The player's bare forearm rests on this part with 50 N while picking, so that it stays off a banjo's drum head and the hooks around it. From the pot's axis and the drum face, the hooks reach out to 149.1 mm radius and up to 4.3 mm. Two legs, 12 mm wide and 14.7 degrees to each side of the part's middle, carry it: their flat tops lie 6.8 mm up and start at 135 mm radius, and their flat outer faces go down 150.3 mm from the axis. It shows on the front of the instrument, meets sweat, and is needed 2,000 times a year.

A forearm wants a broad, smooth surface with no sharp edge under it. I press the armrest from 1.2 mm soft steel: a flat top that starts at 131 mm radius and turns down over a 3.6 mm outside radius into a skirt at 152.5 mm.

The top lies directly on the legs, to which it is spot welded, and reaches 4 mm past their inner ends. It spans 74 degrees, so each end overhangs its leg by some 22 degrees. The 10 mm skirt stiffens those ends and hides the hooks' crowns; its inside, at 151.3 mm radius, clears the legs' corners by 0.8 mm. The inner corners are rounded at 13 mm for the arm, but only as seen from above. That alone would leave the 1.2 mm sheet with a square edge along the inside and both ends of the top, where the bare forearm presses. Before plating, the upper edge is therefore rounded to 0.5 mm there and on down the skirt's ends, and the other edges are deburred.

A pattern of leaves and flowers is engraved in lines 1 mm wide and 0.25 mm deep, which leaves 0.95 mm of steel. Polishing and chrome plating follow, against sweat.

The model, in CadQuery:

```python
"""Armrest."""

from math import cos, radians, sin, tan
import cadquery as cq

ARM_SPAN = 37
ARM_IN = 131
ARM_R = 152.5
ARM_Z = 8
ARM_T = 1.2
ARM_SKIRT = 10
ARM_BEND = 2.4
ARM_CORNER = 13
ARM_EDGE = 0.5  # upper edge, under the bare forearm
ETCH_R, ETCH_W, ETCH_DEPTH, FLOWER_AT, PETAL_R = 141, 1, 0.25, 21, 2.3
ETCH_LEAVES = [(0, 4.5, 14, 3.5), (0, -4.5, 14, -3.5), (28, 2, 42, 5), (28, -2, 42, -5), (35, 0, 51, 0.5), (52, 3, 62, -4), (58, 4, 71, -2), (66, 4.5, 75, 0.5)]  # along, across


def on_arm(along, across):
    angle = along / ETCH_R
    return cq.Vector(-(ETCH_R + across) * sin(angle), (ETCH_R + across) * cos(angle), 0)


def etching():
    """Lines of the pattern: a diamond, two flowers and their leaves."""
    top = cq.Workplane("XY", origin=(0, 0, ARM_Z))
    diamond = [on_arm(7, 0), on_arm(0, -3.5), on_arm(-7, 0), on_arm(0, 3.5)]
    inside = top.polyline(diamond).close().offset2D(-ETCH_W / 2).extrude(-ETCH_DEPTH)
    lines = top.polyline(diamond).close().offset2D(ETCH_W / 2).extrude(-ETCH_DEPTH).cut(inside)
    for side in (1, -1):
        for a in range(0, 360, 60):
            p = on_arm(side * FLOWER_AT + 4.2 * cos(radians(a)), 4.2 * sin(radians(a)))
            petal = (
                top.moveTo(p.x, p.y)
                .circle(PETAL_R + ETCH_W / 2)
                .circle(PETAL_R - ETCH_W / 2)
                .extrude(-ETCH_DEPTH)
            )
            lines = lines.add(petal)
        for u0, v0, u1, v1 in ETCH_LEAVES:
            a, b = on_arm(side * u0, v0), on_arm(side * u1, v1)
            across = cq.Vector(a.y - b.y, b.x - a.x, 0)
            for bulge in (0.14, -0.14):
                middle = (a + b) * 0.5 + across * bulge
                leaf = (
                    top.moveTo(a.x, a.y)
                    .threePointArc(middle, b)
                    .offset2D(ETCH_W / 2)
                    .extrude(-ETCH_DEPTH)
                )
                lines = lines.add(leaf)
    return lines


def arm_outline():
    """Seen from above, and a little wider at the skirt."""
    half = 200 * tan(radians(ARM_SPAN))
    sector = cq.Workplane("XY").polyline([(0, 0), (half, 200), (-half, 200)]).close().extrude(20, both=True)
    return (
        cq.Workplane("XY")
        .circle(ARM_R + 2)
        .circle(ARM_IN)
        .extrude(20, both=True)
        .intersect(sector)
        .edges("|Z")
        .edges("<Y")
        .fillet(ARM_CORNER)
    )


low, inner = ARM_Z - ARM_SKIRT, ARM_R - ARM_T
bend = ARM_BEND + ARM_T
arm = (
    cq.Workplane("XZ")
    .moveTo(ARM_IN - 1, ARM_Z)
    .lineTo(ARM_R - bend, ARM_Z)
    .tangentArcPoint((bend, -bend))
    .lineTo(ARM_R, low)
    .lineTo(inner, low)
    .lineTo(inner, ARM_Z - ARM_T - ARM_BEND)
    .tangentArcPoint((-ARM_BEND, ARM_BEND))
    .lineTo(ARM_IN - 1, ARM_Z - ARM_T)
    .close()
    .revolve(360, (0, 0, 0), (0, 1, 0))
    .intersect(arm_outline())
    .faces(">Z")
    .edges("<Y")
    .fillet(ARM_EDGE)  # runs on from the corners along the inside and down both ends
    .cut(etching())
)

result = arm
```
